A travelling crane pulls its current collector along a fixed conductor rail. Please design the link that does the pulling. It hangs under a flat steel plate on the crane, 60 mm in x and 110 mm in y, with two M6 threads 80 mm apart in y. Take the middle of that plate as datum. The collector has an upright pin, 16 mm in diameter and 50 mm long, at x = 165, with its mid-height level with your part. Travel is along y, both ways, and the drag is up to 100 N. The crane wanders up to 15 mm each way in x and a few millimetres in height, and none of that may reach the collector. Dusty hall, 12 a year.

The pin must be held in y and left free in x and z. A flat fork with an open slot along x does that with no moving piece.

The slot is 16.5 mm wide, 0.5 mm over the pin, so little is lost when travel reverses. Its closed end lets the pin move 22 mm inward, against the 15 mm asked. The mouth is open at x = 195, which leaves the pin 30 mm outward. In height the pin simply slides through.

Laser-cut S355, 4 mm thick, is enough. With the pin at the mouth, 100 N on a 52 mm lever bends a prong, 26 mm wide at its root, to 11 N/mm². The outline narrows from 110 mm at the plate to 50 mm at the tip. Two 6.6 mm holes take the M6 screws.

The part in FreeCAD (millimetres):

```python
"""Towing fork. Its slot takes the collector's pin. x and y count from the middle of the crane's plate, z from the middle of the fork's own thickness"""

import FreeCAD as App
import Part
from FreeCAD import Vector


class Plate:
    def __init__(self, l, w, t):
        self.l, self.w, self.t = l, w, t


class Ring:
    def __init__(self, bore, d, w):
        self.bore, self.d, self.w = bore, d, w


CLEAR = {6: 6.6, 8: 9, 10: 11, 12: 13.5, 16: 17.5, 20: 22, 24: 26, 30: 32}  # ISO 273, medium, except for 30
CONDUCTOR_X = 235
DEVICE_PLATE, DEVICE_SCREWS = Plate(110, 60, 10), 80
TOW_PIN = Ring(0, 16, 50)
TOW_X = 400
TOW_FORK = Plate(225, DEVICE_PLATE.l, 4)
TOW_FLOAT = 22


def grid(pitch_x, pitch_y, nx=2, ny=2, x=0, y=0):
    return [(x + (i - (nx - 1) / 2) * pitch_x, y + (k - (ny - 1) / 2) * pitch_y) for i in range(nx) for k in range(ny)]


def holes(d, points):
    """Round holes through the fork's thickness."""
    return [Part.makeCylinder(d / 2, TOW_FORK.t + 2, Vector(x, y, -TOW_FORK.t / 2 - 1)) for x, y in points]


root, half = DEVICE_PLATE.w / 2, TOW_FORK.w / 2
tip = TOW_FORK.l - root
slot_x = TOW_X - CONDUCTOR_X - TOW_FLOAT  # centre of the slot's round end
slot_r = (TOW_PIN.d + 0.5) / 2
z = -TOW_FORK.t / 2

sides = Part.makePolygon([Vector(x, y, z) for x, y in [
    (slot_x, slot_r), (tip, slot_r), (tip, 25), (root, half), (-root, half),
    (-root, -half), (root, -half), (tip, -25), (tip, -slot_r), (slot_x, -slot_r),
]])
slot_end = Part.Arc(Vector(slot_x, -slot_r, z), Vector(slot_x - slot_r, 0, z), Vector(slot_x, slot_r, z))
profile = Part.Face(Part.Wire(sides.Edges + [slot_end.toShape()]))
fork = profile.extrude(Vector(0, 0, TOW_FORK.t))
fork = fork.cut(holes(CLEAR[6], grid(0, DEVICE_SCREWS, 1, 2)))

result = fork
Part.show(result)
```
